Where the glass skirt of an outdoor line insulator comes down on the rim of its metal cap, the two must never touch, and 500,000 units a year need a soft layer there. The cap's rim is 86 mm across with its outer edge rounded at 3 mm, its flat begins at 69.4 mm diameter, and the glass stops 2 mm above it. The layer goes on the rim first; wet mortar then rises inside the cap to its inner edge as the glass is vibrated down on it, and afterwards it sees rain, sun and frost but none of the line's pull.

The rim's flat runs from 69.4 to 80 mm, so the ring is 70 by 80 mm. It lies fully on the flat and stops where the outer edge starts to round off. Its 5 mm width is enough to handle and to glue.

At 2 mm thick it sets the height at which the glass comes to rest, and its inner edge dams the mortar while that is wet.

It stays exposed at the edge, so the material is EPDM, which stands up to sun, ozone and frost and is also an insulator. The ring only has to keep metal and glass apart, so nothing asks for a moulded lip or a special section. A flat ring die cut from 2 mm sheet is enough.

CAD program (FreeCAD, mm):

```python
"""Lip ring."""

import FreeCAD as App
import Part
from FreeCAD import Vector

RING_ID, RING_OD, RING_T = 70, 80, 2  # on the cap's lip; it sheds water, and the cement fills up to it

ring = Part.makeCylinder(RING_OD / 2, RING_T).cut(Part.makeCylinder(RING_ID / 2, RING_T))

result = ring
Part.show(result)
```
